- Brings oil into a hydraulic cylinder, at each end of its barrel.
- The barrel is 78 mm outside with a 7.5 mm wall, too thin for the port thread.
- Each port takes a G3/8 banjo bolt, with 12 mm of thread in the port and a sealing washer 21 mm across.
- Rigid pipes join both banjos to one valve block, so both sealing faces must lie 54 mm from the barrel's axis.
- 200 bar, with pressure shocks; no leaks outdoors in frost.
- 300 a year, two per cylinder.

The sealing face is 15 mm above the barrel's crown, and that is just enough for the thread: 14 mm deep, it gives the 12 mm bolt 2 mm to spare and ends 1 mm short of the barrel. The tap's lead needs two pitches more, 2.7 mm, so after welding the core drill goes on 1.7 mm into the barrel's wall.

I turn the boss from S355, which welds well to a steel barrel. It is 26 mm across. Less its edge chamfer, the face is 25 mm wide, 2 mm more than the washer all round. Outside the thread 4.7 mm of wall is left, which at 200 bar sees about 20 × (13² + 8.3²) / (13² − 8.3²) = 48 MPa at the thread. The foot is saddled to 39.2 mm radius, so the boss stands square on the barrel with an even weld gap. The 15.25 mm core goes right through. The thread is cut only after welding, because heat would pull it out of round.

CAD program (CadQuery, mm):

```python
"""Port boss."""

from math import sqrt
import cadquery as cq

PORT_D = 16.66
PORT_CORE = 15.25
PORT_DEPTH = 14
WELD_GAP = 0.2  # the weld beads are not drawn
BARREL_D = 78
PORT_BOSS_D = 26
PORT_BOSS_TOP = 54


def cope(radius, z):
    """A saddle for a tube that lies along Y at height z."""
    return cq.Workplane("XZ", origin=(0, 0, z)).circle(radius + WELD_GAP).extrude(2 * radius, both=True)


def saddle_foot(radius, d):
    """Height over a tube's axis at which a round piece of diameter d meets it."""
    return sqrt((radius + WELD_GAP) ** 2 - (d / 2 - 0.5) ** 2)


PORT_BOSS_FOOT = round(saddle_foot(BARREL_D / 2, PORT_BOSS_D), 1)

result = (
    cq.Workplane("XY", origin=(0, 0, PORT_BOSS_FOOT))
    .circle(PORT_BOSS_D / 2)
    .extrude(PORT_BOSS_TOP - PORT_BOSS_FOOT)
    .faces(">Z")
    .chamfer(0.5)
    .faces(">Z")
    .workplane()
    .cboreHole(PORT_CORE, PORT_D, PORT_DEPTH)
    .cut(cope(BARREL_D / 2, 0))
)
```
